The handle of a hand truck folds about a hinge behind its mast. This piece is the fixed half on each side. 800 a year.

Positions in mm from the hinge axis, forward and up:
- Mast tube, 32 deep, centred 59 forward. The piece lies flat on its outer face. M6 bolts pass through the tube, and the tube's bolt holes are at 26 above and below the axis.
- A toothed locking disc, 62 diameter and 5 thick, sits on the outer face about the axis. It has two M4 threads, 23 above and 23 below, for screws from the inside.
- An M8 tie rod runs through the axis and clamps the discs. Around it, a spacer tube of 26 diameter stands between the inner faces of the two pieces and takes the squeeze.

The operator may push with 300 N on one side alone, 191 from the axis. Outdoor use.

Tube and disc both bear on flat faces, so a plate does the whole job. I cut it by laser from 8 mm 6061 and drill the holes.

Behind, it is a disc of 31 mm radius, which backs the locking disc right to its rim. In front, it covers the tube's full 32 mm of depth over a height of 74 mm. A neck 48 mm high joins the two.

At worst the handle is level and 300 N act 191 + 59 = 250 mm from the bolts. That is 75 N m, or 1,440 N on each M6 bolt at their spacing of 52 mm. In the neck it makes 75,000 / (8 x 48² / 6) = 24 MPa. The plate could be thinner for strength.

The hole for the tie rod is 8.2 mm. The M4 holes are 4.5 mm, so the disc can centre itself on the rod before its screws are tightened.

The model, in build123d:

```python
"""Handle cheek. The origin lies on the hinge axis; x runs backward, so the mast is at minus x, and y runs up.

MAST_Y and KNUCKLE are places on the whole truck, counted backward and up.
"""

from build123d import *

MAST_Y = -47
SLIDE_D = 32
KNUCKLE = Vector(12, 1222)
DISC_R = 31
CHEEK_T = 8
CHEEK_H = 74
CHEEK_NECK = 48
CHEEK_BOLTS = 26
LOCK_SCREWS = 23
CLEAR = {3: 3.4, 4: 4.5, 5: 5.5, 6: 6.6, 8: 9, 10: 10.5}  # clearance holes

bolts = MAST_Y - KNUCKLE.X
front, rear = bolts - SLIDE_D / 2, bolts + SLIDE_D / 2
with BuildPart() as cheek:  # about the handle's hinge
    with BuildSketch() as outline:
        Circle(DISC_R)
        Polygon((front, -CHEEK_H / 2), (rear, -CHEEK_H / 2), (rear + 10, -CHEEK_NECK / 2), (0, -CHEEK_NECK / 2), (0, CHEEK_NECK / 2), (rear + 10, CHEEK_NECK / 2), (rear, CHEEK_H / 2), (front, CHEEK_H / 2), align=None)
        fillet(outline.vertices().filter_by_position(Axis.X, front, -DISC_R / 2), 6)
        Circle(8.2 / 2, mode=Mode.SUBTRACT)
        with GridLocations(0, 2 * LOCK_SCREWS, 1, 2):
            Circle(CLEAR[4] / 2, mode=Mode.SUBTRACT)
        with Locations((bolts, -CHEEK_BOLTS), (bolts, CHEEK_BOLTS)):
            Circle(CLEAR[6] / 2, mode=Mode.SUBTRACT)
    extrude(amount=CHEEK_T)

result = cheek.part
```
